Each pole of a three-pole breaker opens at two contacts and draws two arcs, on faults of up to 50 kA at 400 V. This part takes the arcs' lower ends from the moving contact bridge and leads them under two stacks of arc plates, one at each end. With one a pole, we need 900,000 a year.

Measure out from the contact spring's axis and up from the chamber's floor; both ends are alike:

- Spring: 4.8 mm in diameter, standing on the floor.
- Bridge: 24 mm long. Fully open, its underside is 7.5 mm up and that of its plastic guide 6 mm.
- Arc plates: 13.6 to 27.8 mm out, the lowest 2.5 mm up. Their cage has a recess over the floor that narrows outward to 9.5 mm wide and 0.8 mm high, and holds the part down.
- Ribs: 9.7 mm apart at 1 to 2.2 mm out, and 7.1 mm apart at 12.3 to 13.5 mm.
- Stops on the floor: 29.1 mm out.

Once both arcs have left the bridge, the current between them needs another path. One strip from stack to stack provides it and relieves the bridge.

I use 0.8 mm mild steel, copper plated. It melts at about 1500 °C against copper's 1085 °C, and it carries current only while the arcs burn. A progressive die makes it at 900,000 a year.

The middle is raised so that its top is 4.9 mm above the floor. That is 2.6 mm below the open bridge and 1.1 mm clear of the guide. The arcs leave the bridge at its ends, though, 12 mm out, where the strip has already sloped away: their shortest jump is 4.9 mm, against 6.7 mm if the strip lay flat on the floor. Short-circuit tests must show that they make it. Slopes of 45° lead down to the ends, which lie 1.7 mm under the lowest plates.

A 6 mm hole lets the spring through with 0.6 mm all round. The strip is 9.4 mm wide, to suit the cage, and narrows to 6.8 mm to pass the closer ribs. At 58 mm long it has 0.1 mm of play at each stop, so it needs no fastening of its own.

The model, in build123d:

```python
"""Arc runner. Y runs out from the spring's axis; the chamber's floor is at Z = 6.5, not at zero."""

from build123d import *

DRAFT = 0.55
FLOOR = 6.5
BEND_R = 1.2
BRIDGE_Z = 14
RUNNER_Z = 11
RUNNER_NECK = 3.4
CHUTE_Y = 13.6
CHUTE_L = 15.4
PLATE_HALF = 4.7
PLATE_T = 0.8
CUT = Mode.SUBTRACT
BOTH_ENDS = (Rot(0, 0, 0), Rot(0, 0, 180))


def rise(sketch, z0, z1, mode=Mode.ADD, draft=None):
    """Extrudes a sketch from z0 to z1. If longer than 3 mm it narrows toward z1 by the mould's draft."""
    taper = DRAFT * (abs(z1 - z0) > 3) if draft is None else draft
    solids = extrude(sketch.sketch, abs(z1 - z0), taper=taper, mode=Mode.PRIVATE).solids()
    add([Pos(0, 0, z0) * (s if s.center().Z * (z1 - z0) > 0 else s.mirror(Plane.XY)) for s in solids], mode=mode)


def block(x0, x1, y0, y1, z0, z1, mode=Mode.ADD, draft=None, r=0, pair=False):
    """A rectangular pad or pocket; pair mirrors it to the other side."""
    with BuildSketch() as s:
        outline([(x0, y0), (x1, y0), (x1, y1), (x0, y1)], r)
        if pair:
            mirror(about=Plane.YZ)
    rise(s, z0, z1, mode, draft)


def disc(d, z0, z1, at=(0, 0), mode=Mode.ADD, draft=0):
    """A round boss or hole along Z."""
    with BuildSketch() as s:
        circles(d, at)
    rise(s, z0, z1, mode, draft)


def outline(points, r=0, mode=Mode.ADD):
    """A polygon with round corners, in a sketch."""
    face = Face(Wire.make_polygon(points))
    face = face.fillet_2d(r, face.vertices()) if r else face
    add(face if face.normal_at().Z > 0 else -face, mode=mode)


def circles(d, *centres, mode=Mode.ADD):
    with Locations(*centres):
        Circle(d / 2, mode=mode)


def strip(path, t, half, plane=Plane.YZ):
    """Sheet metal bent along a centre line."""
    with BuildSketch(plane) as s:
        with BuildLine(mode=Mode.PRIVATE) as centre:
            FilletPolyline(*path, radius=BEND_R + t / 2)
        for side in (Side.LEFT, Side.RIGHT):
            half_strip = Face(centre.wire().offset_2d(t / 2, side=side))
            add(half_strip if half_strip.normal_at().Z > 0 else -half_strip)
    extrude(s.sketch, half, both=True)


low, high, end = FLOOR + PLATE_T / 2, RUNNER_Z, CHUTE_Y + CHUTE_L
with BuildPart() as p:
    half = [(7.5, high), (7.5 + high - low, low), (end, low)]
    strip([(-y, z) for y, z in half[::-1]] + half, PLATE_T, PLATE_HALF)
    disc(6, FLOOR, BRIDGE_Z, mode=CUT)
    with Locations(*BOTH_ENDS):  # room for the ribs that shut the arc plates in
        block(RUNNER_NECK, 5, 4.5, CHUTE_Y, FLOOR, BRIDGE_Z, CUT, draft=0, pair=True)

result = p.part
```
